- Holds the geared motor that turns a robot's tool shaft through a belt. Datum: gearhead axis, its mounting face z = 0; the driven pulley lies 317 mm toward -x.
- Gearhead, above: 60 across, spigot 40 across and 3 long, four M5 threads on a 52 mm circle at 45°.
- Four posts below, 14 across, at x = ±30, y = ±40, with M5 screws. Their length can follow the plate.
- Belt, 20 wide: upper edge at z = -9.5. It runs under the gearhead's threads. The drive pulley's flange, 39 across, reaches z = -7.
- The drive must move 4 mm toward the driven pulley to fit the belt, and 2 mm away to tighten it.
- Belt load: 500 N toward -x.
- A brake circuit board, 46 x 60, with M3 holes on 36 x 50, stands on spacers beside the motor.
- Room: x = -105 to 50, y = ±60, but only to y = -51 from x = -92 to -62, where a pad of the arm's frame stands.
- 400 a year.

It is a flat plate with holes, so I laser cut it from S235 and zinc plate it. Only the 40 mm pilot is bored, because the gearhead must sit square and central, and a laser edge is too rough for that fit.

The plate is 6 mm thick, which leaves 1 mm above the pulley's flange. Socket heads under it would stand 5 mm down, into the belt, so the four gearhead screws are countersunk from below.

Four slots, 5.5 mm wide with 6 mm of travel, sit over the posts. They are shifted 1 mm to give the 4 mm of slack and the 2 mm of tightening.

The plate is 96 mm wide to surround the posts. Behind the axis it ends at 42 mm. In front it runs on to 98 mm and carries the circuit board on four tapped M3 holes, which saves a bracket. The board's near edge is 20 mm clear of the gearhead.

CAD program (build123d, mm):

```python
"""Roll motor plate. Here z = 0 is its underside; the gearhead's mounting face is at z = 6."""

from math import copysign, cos, radians, sin, tan
from typing import NamedTuple
from build123d import *

UP = (0, 0, 1)
DOWN = (0, 0, -1)
PITCH = {3: 0.5, 4: 0.7, 5: 0.8, 6: 1, 8: 1.25, 10: 1.5, 32: 1.5, 36: 1.5}
CLEARANCE = {3: 3.4, 4: 4.5, 5: 5.5, 6: 6.6, 8: 9, 12: 13.5}
CAP_HEAD = {3: 5.5, 4: 7, 5: 8.5, 6: 10, 8: 13}  # ISO 4762


class Holes(NamedTuple):
    """Like holes: their mouths, the way in, the size (of the thread, if tapped), the depth, and a counterbore's diameter and depth."""
    at: list
    way: tuple
    d: float
    depth: float
    tapped: bool = False
    blind: bool = False
    sunk: tuple = (0, 0)

    @property
    def drill(self):
        return round((self.d - PITCH[self.d]) * 20 + 0.1) / 20 if self.tapped else self.d

    @property
    def drill_depth(self):
        return self.depth + (3 * PITCH[self.d] if self.tapped and self.blind else 0)

    def from_other_side(self):
        return self._replace(at=[tuple(Vector(p) + Vector(self.way) * self.depth) for p in self.at], way=tuple(-v for v in self.way), sunk=(0, 0))


def tapped(at, way, m, depth, blind=True, sunk=(0, 0)):
    return Holes(at, way, m, depth, True, blind, sunk)


def clearance(at, way, m, depth, sunk=0):
    return Holes(at, way, CLEARANCE[m], depth, sunk=(CAP_HEAD[m] + 1, sunk) if sunk else (0, 0))


def on_circle(d, count, z, first=0, x=0):
    return at_angles(d, [first + 360 * k / count for k in range(count)], z, x)


def at_angles(d, angles, z, x=0):
    return [(x + d / 2 * cos(radians(a)), d / 2 * sin(radians(a)), z) for a in angles]


lead_in = 0.5
motor_plate_t, motor_plate_w, motor_plate_l, post_grid, belt_travel = 6, 96, 84, (30, 40), 6
gearhead_pilot = 40
gearhead_circle = 52
brake_board_size = (46, 60)
brake_board_x = -73
brake_board_y = 12
brake_board_holes = [(x, y) for x in (-18, 18) for y in (-25, 25)]


def chamfered(corners):
    """A half section (r, z); a third number is the chamfer of that corner."""
    points = []
    for before, corner, after in zip(corners[-1:] + corners[:-1], corners, corners[1:] + corners[:1]):
        here = Vector(*corner[:2])
        points += [here + (Vector(*p[:2]) - here).normalized() * corner[2] for p in (before, after)] if len(corner) > 2 else [here]
    return [(p.X, p.Y) for p in points]


def half_section(corners):
    return Face(Wire.make_polygon([(r, 0, z) for r, z in chamfered(corners)]))


def drill(*patterns):
    """Holes with their threads, counterbores and drill points."""
    for h in patterns:
        r, above = h.drill / 2, 2 if h.sunk[1] else 0
        steps = [(0, above), (h.sunk[0] / 2, above), (h.sunk[0] / 2, -h.sunk[1]), (h.d / 2, -h.sunk[1])] if h.sunk[1] else [(0, 0), (h.d / 2, 0)]
        steps += [(h.d / 2, -h.depth)] + ([(r, -h.depth), (r, -h.drill_depth)] if h.tapped and h.blind else [])
        steps += [(0, -h.drill_depth - h.blind * r / tan(radians(59)))]
        tool = Solid.revolve(half_section(steps), 360, Axis.Z)
        with Locations(*[Plane(p, z_dir=-Vector(h.way)).location for p in h.at]):
            add(tool, mode=Mode.SUBTRACT)


def seat(d, mouth, floor, x=0, beyond=0):
    """A bored seat with its lead-in, cleared so far beyond the mouth."""
    way, r = copysign(1, mouth - floor), d / 2
    corners = [(0, floor), (r, floor), (r, mouth - way * lead_in), (r + lead_in, mouth)] + ([(r + lead_in, mouth + way * beyond)] if beyond else []) + [(0, mouth + way * beyond)]
    revolve(Pos(x, 0) * half_section(corners), Axis((x, 0, 0), UP), mode=Mode.SUBTRACT)


def rounded_face(x, y, r):
    with BuildSketch() as s:
        with Locations((sum(x) / 2, sum(y) / 2)):
            RectangleRounded(x[1] - x[0], y[1] - y[0], r)
    return s.face()


countersink = {3: 6.8, 5: 11.3}  # ISO 10642


def motor_plate_face(front):
    """The slots let the drive slide back to tension its belt."""
    with BuildSketch() as s:
        add(rounded_face((front, motor_plate_l / 2), (-motor_plate_w / 2, motor_plate_w / 2), 6))
        with Locations(*[(x * post_grid[0] + 1, y * post_grid[1]) for x in (-1, 1) for y in (-1, 1)]):
            SlotCenterToCenter(belt_travel, CLEARANCE[5], mode=Mode.SUBTRACT)
    return s.face()


roll_plate_front = brake_board_x - brake_board_size[0] / 2 - 2
roll_plate_holes = (tapped([(brake_board_x + x, brake_board_y + y, motor_plate_t) for x, y in brake_board_holes], DOWN, 3, motor_plate_t, False),)
gearhead_holes = clearance(on_circle(gearhead_circle, 4, 0, 45), UP, 5, motor_plate_t)  # countersunk, to clear the belt


def motor_plate(front, pilot_d, holes):
    with BuildPart() as p:
        extrude(motor_plate_face(front), motor_plate_t, UP)
        seat(pilot_d, motor_plate_t, 0)
        drill(*holes)
    return p.part


with BuildPart() as p:
    add(motor_plate(roll_plate_front, gearhead_pilot, roll_plate_holes))
    with Locations(*[Plane(at, z_dir=DOWN).location for at in gearhead_holes.at]):
        CounterSinkHole(gearhead_holes.d / 2, countersink[5] / 2, motor_plate_t, 90)

result = p.part
```
